- This is the fixed axle of a free-running track sprocket on a small robot, and also what keeps the sprocket on.
- All distances are from the face of a plastic boss. Outward come a washer, 0.5 mm thick with a 3.2 mm bore, and then the sprocket: bore 4.25 mm, 8.4 mm long, its mouth widened to 4.85 mm.
- Inward, a 3.2 mm hole leads to a captive M3 nut, which lies from 2.1 to 4.5 mm deep. A battery cell's space begins at 6 mm and must stay free.
- Nothing may stand out more than 13.7 mm.
- The track pulls sideways with up to 11 N, 5.5 mm out from the boss.
- The sprocket must turn freely with the joint tight. Users tighten it from outside with a 3 mm hex key.
- Indoors; 8,000 a year.

Tightening must clamp the washer and boss but never the sprocket, so a shoulder sets the distance. It is 8.7 mm long for an 8.4 mm sprocket, which leaves 0.3 mm of end play, and 4 mm across in the 4.25 mm bore.

The M3 end is 5.8 mm long. It passes right through the nut and ends 5.3 mm deep, 0.7 mm short of the cell's space. Bending is worst at the thread: 11 N x 5.7 mm / 1.34 mm³ = 47 MPa, which is light work for C10C.

That soft steel is made for cold heading. Head, shoulder and socket are formed in two blows and the thread is rolled, with little waste at 8,000 a year. Nickel plating protects it.

The head is 5.6 mm across to cover the sprocket's mouth, and 3 mm high. Its socket measures 3.05 mm over the flats and is 1.8 mm deep. The whole bolt stands out 12.2 mm.

The part in OpenSCAD (millimetres):

```openscad
// Shoulder bolt. Origin under the head; the shank points to -z.

$fn = 96;

BOLT_HEAD_D = 5.6;
BOLT_HEAD_H = 3;
BOLT_HEAD_FILLET = 0.25;
// for the 3 mm key of ISO 2936: 3.02 to 3.08 over the flats, as in ISO 4762
BOLT_SOCKET = 3.05;
BOLT_SOCKET_DEPTH = 1.8;
BOLT_SOCKET_LEAD = 0.3;
SHOULDER_D = 4;
SHOULDER_L = 8.7;
BOLT_THREAD_D = 3;
BOLT_PITCH = 0.5;
BOLT_THREAD_L = 5.8;
BOLT_RUN_OUT = 0.75;

tip = -SHOULDER_L - BOLT_THREAD_L;
neck = (BOLT_THREAD_D - 0.65 * BOLT_PITCH) / 2;
eps = 0.01;

function arc(centre, r, from, to) =
    [for (a = [from : 360 / $fn : to]) centre + r * [cos(a), sin(a)]];

module section() {
    x = BOLT_HEAD_D / 2 - BOLT_HEAD_FILLET;
    polygon(concat(
        [
            [0, tip],
            [BOLT_THREAD_D / 2 - 0.35, tip],
            [BOLT_THREAD_D / 2, tip + 0.35],
            [BOLT_THREAD_D / 2, -SHOULDER_L - BOLT_RUN_OUT],
            [neck, -SHOULDER_L - BOLT_RUN_OUT],
            [neck, -SHOULDER_L],
            [SHOULDER_D / 2, -SHOULDER_L],
            [SHOULDER_D / 2, 0]
        ],
        arc([x, BOLT_HEAD_FILLET], BOLT_HEAD_FILLET, -90, 0),
        arc([x, BOLT_HEAD_H - BOLT_HEAD_FILLET], BOLT_HEAD_FILLET, 0, 90),
        [[0, BOLT_HEAD_H]]
    ));
}

module socket() {
    translate([0, 0, BOLT_HEAD_H - BOLT_SOCKET_DEPTH])
        cylinder(h = BOLT_SOCKET_DEPTH + eps, r = BOLT_SOCKET / 2 / cos(30), $fn = 6);
    translate([0, 0, BOLT_HEAD_H - BOLT_SOCKET_LEAD])
        cylinder(h = BOLT_SOCKET_LEAD + eps,
                 r1 = BOLT_SOCKET / 2 - 0.02,
                 r2 = BOLT_SOCKET / 2 + BOLT_SOCKET_LEAD + eps);
}

difference() {
    rotate_extrude() section();
    socket();
}
```
